A robot's camera column ends below in a short aluminium tube, 152.4 across with a 9.53 wall. This part joins that tube to a steel seat on the frame.
- Seat: flat, with six M8 threads on a 100 circle, 60 degrees apart, and a 64 cable hole in the middle.
- The tube stands on the part's upper face, on the same axis, and must not come off again.
- Tools reach the screws from above, inside the tube.
- Load: a person may push the camera head with 430 N, 729 above the seat.
- A deck with a 156 hole is later lowered over column foot and part.
- It is dry here, under the deck. One for each of 100 robots a year.

The push makes 430 × 0.729 = 313 N m. Six screws on a 50 mm radius share it, and the worst one pulls with 313 / (3 × 0.05) = 2,090 N.

That screw sits 16.7 mm inside the tube's wall and tries to bend the plate there. Over the 52 mm between neighbouring screws, a 9.53 mm plate sees 44 MPa. Half that thickness would see 176, more than 6061 stands once welding has softened it. So I take 9.53, the same as the tube's wall, which also makes the weld even.

The disc is 152.4 across, flush with the tube, and passes the deck's hole. It is laser cut with six 9 mm holes and the 64 mm cable hole, which leaves 13.5 mm of metal between them. 6061 welds to the tube. The flush edge leaves no ledge for a fillet outside, and a seam on square edges goes only about 3 mm deep, where the same bending makes 44 × (9.53 / 3)² = 444 MPa. So the disc's upper edge has a 7 mm bevel at 45 degrees, turned after the cutting, which leaves the tube 2.5 mm to stand on. The groove is filled with weld all round and dressed flush. That weld sees 44 × (9.53 / 7)² = 82 MPa, which the softened metal stands.

The part in build123d (millimetres):

```python
"""Foot plate. Heights count from the floor: its underside lies on the seat, at z = 521.36."""

import math
from build123d import *

UP = (0, 0, 1)
STANDING = (Align.CENTER, Align.CENTER, Align.MIN)


def facing(at, way, across=None):
    """The place at a point, with its z along way and its x along across."""
    return Location(Plane(at, x_dir=across, z_dir=way))


def polar(r, angle):
    return r * math.cos(math.radians(angle)), r * math.sin(math.radians(angle))


def circle_of(r, z, angles, way=UP):
    """Places on a bolt circle."""
    return [facing((*polar(r, a), z), way) for a in angles]


SKIN = 1.9
PLATE = 4.76
THICK = 9.53
CLEAR = {1.6: 1.8, 2.5: 2.9, 3: 3.4, 4: 4.5, 5: 5.5, 6: 6.6, 8: 9, 10: 11}  # ISO 273
RIVET_HEAD = 1.5
SHELF_Z = 520
TUBE = 28.575
UPPER_Z = SHELF_Z - SKIN - RIVET_HEAD - TUBE / 2
COLUMN_D = 152.4
SEAT_Z = UPPER_Z + TUBE / 2 + PLATE
FOOT_Z = (SEAT_Z + THICK, 655)
FOOT_BOLTS = circle_of(50, FOOT_Z[0], range(0, 360, 60))
CABLE_WAY = 64
WELD_BEVEL = 7  # the groove for the weld to the tube; filled all round and dressed flush

with BuildPart() as plate:
    with Locations((0, 0, SEAT_Z)):
        Cylinder(COLUMN_D / 2, THICK, align=STANDING)
    chamfer(plate.edges().group_by(Axis.Z)[-1], WELD_BEVEL)
    with Locations(*FOOT_BOLTS):
        Hole(CLEAR[8] / 2)
    Hole(CABLE_WAY / 2, 2 * SEAT_Z)

result = plate.part
```
